A 12 mm shaft crosses the gear housing at the tip of a robot's arm and drives a brush at each end. One of these parts at each side supports it and keeps dust out of the grease. Datum: distance outward from the housing's middle.

- Housing bore 34 mm, ending at 25 mm. The arm's 3 mm cheek lies on that face, with a 34.3 mm hole.
- Three M4 threads in the housing on a 44 mm circle.
- 6901 bearing (12 × 24 × 6) from 23 to 29 mm, pressed on the shaft, with a 0.5 mm shim outside it.
- Shaft seal 12 × 22 × 7.
- The brush hub turns from 40 mm outward.
- Gear force up to about 100 N at 300 rpm.
- 240 a year.

Bearing and seal must run true to the housing, so I turn pilot, bearing seat and seal seat in one chucking, from 6061.

The pilot is 33.95 mm across and 7 mm long: 3 mm centres the cheek and 4 mm enters the housing. A flange of 54 × 4 mm outside the cheek takes the three screws, which clamp carrier, cheek and housing together. The cheek then needs no screws of its own here.

The bearing seat is 24 mm and 8.5 mm deep, which holds bearing and shim. The seal follows in a 22 mm seat, whose step also stops the shim. A 2 mm end wall with a 14 mm hole keeps the seal in and shields its lip from bristles and grit. The nose is 30 mm across, leaves room for the screw heads and ends at 38.5 mm, 1.5 mm short of the turning hub.

The model, in FreeCAD:

```python
"""Bearing carrier. Holds a bearing and its seal, and clamps the cheek to the housing.

z runs outward from the pilot's inner end, which lies 21 mm from the housing's middle.
"""

import math
import FreeCAD as App
import Part
from FreeCAD import Vector

CLEAR = {3: 3.4, 4: 4.5, 5: 5.5, 6: 6.6}  # clearance holes
EDGE = 0.4  # lead-in on turned corners
CARRIER_PCD = 44
CARRIER_OUT = [(33.95, 7), (54, 4), (30, 6.5)]
CARRIER_IN = [(24, 8.5), (22, 7), (14, 2)]


def polar(r, degrees):
    return r * math.cos(math.radians(degrees)), r * math.sin(math.radians(degrees))


def length(steps):
    return sum(long for _, long in steps)


def contour(steps, inside=False, edge=EDGE):
    """The (radius, z) corners of a row of (diameter, length) steps, with a lead-in on each corner that stands out."""
    sign, points, z = -1 if inside else 1, [], 0
    for k, (d, long) in enumerate(steps):
        falls = [sign * (d - steps[j][0]) / 2 if 0 <= j < len(steps) else math.inf for j in (k - 1, k + 1)]
        a, b = (edge if fall >= 2 * edge and long > 3 * edge else 0 for fall in falls)
        points += [(d / 2 - sign * a, z)] + [(d / 2, z + a)] * bool(a) + [(d / 2, z + long - b)] * bool(b) + [(d / 2 - sign * b, z + long)]
        z += long
    return points


def half_section(outside, inside, edge=EDGE):
    """The face that a turned piece is revolved from."""
    corners = contour(outside, edge=edge) + contour(inside, True, edge)[::-1]
    points = [Vector(r, 0, z) for r, z in corners]
    return Part.Face(Part.makePolygon(points + points[:1]))


CARRIER_HOLES = [polar(CARRIER_PCD / 2, 120 * k) for k in range(3)]

carrier = half_section(CARRIER_OUT, CARRIER_IN).revolve(Vector(0, 0, 0), Vector(0, 0, 1), 360)
for x, y in CARRIER_HOLES:
    carrier = carrier.cut(Part.makeCylinder(CLEAR[4] / 2, length(CARRIER_OUT), Vector(x, y, 0)))

result = carrier
Part.show(result)
```
